A floating cam is kept on its hub by a circlip, which needs a sound face to push on. z = 0 is the cam's end face.

- Hub: 16 mm diameter. The circlip's groove begins at z = 0.9, and 0.1 mm of that must remain as free play.
- Circlip: sits on 15.2 mm; its ring is 2.2 mm wide at the back but only 1.1 mm beside its lugs.
- Cam: 16.4 mm bore, chamfered to 17 mm at the face. It floats 0.2 mm off centre. Its flat face ends at 24.2 mm on the short side, just inside a bearing race that must not be touched.
- Thrust: up to 77 N.
- Speed: up to 7,500 rpm, turning with hub and cam, in grease.
- 4,000 a year.

Beside its lugs the circlip reaches a radius of only 8.7 mm. The cam's chamfer ends at 8.5 mm and can shift by 0.2, so the clip alone would have nothing to bear on there. A plain flat ring bridges this.

It is 22 mm across, which covers the cam's face well past the chamfer and stays about 1 mm inside the bearing race. The 16.2 mm bore slips over the hub with 0.1 mm all round. At 0.8 mm thick it fills the 0.9 mm space and leaves the 0.1 mm of play that lets the cam float.

Spring steel strip comes already hard and flat, so it needs no heat treatment or grinding. Laser cutting needs no die, which suits 4,000 a year, and tumbling takes off the burr that would scratch the cam.

The model, in FreeCAD:

```python
"""Thrust washer."""

import FreeCAD as App
import Part
from FreeCAD import Vector

WASHER_OD, WASHER_ID, WASHER_T = 22, 16.2, 0.8

washer = Part.makeCylinder(WASHER_OD / 2, WASHER_T)
hole = Part.makeCylinder(WASHER_ID / 2, WASHER_T + 2, Vector(0, 0, -1))

result = washer.cut(hole)
Part.show(result)
```
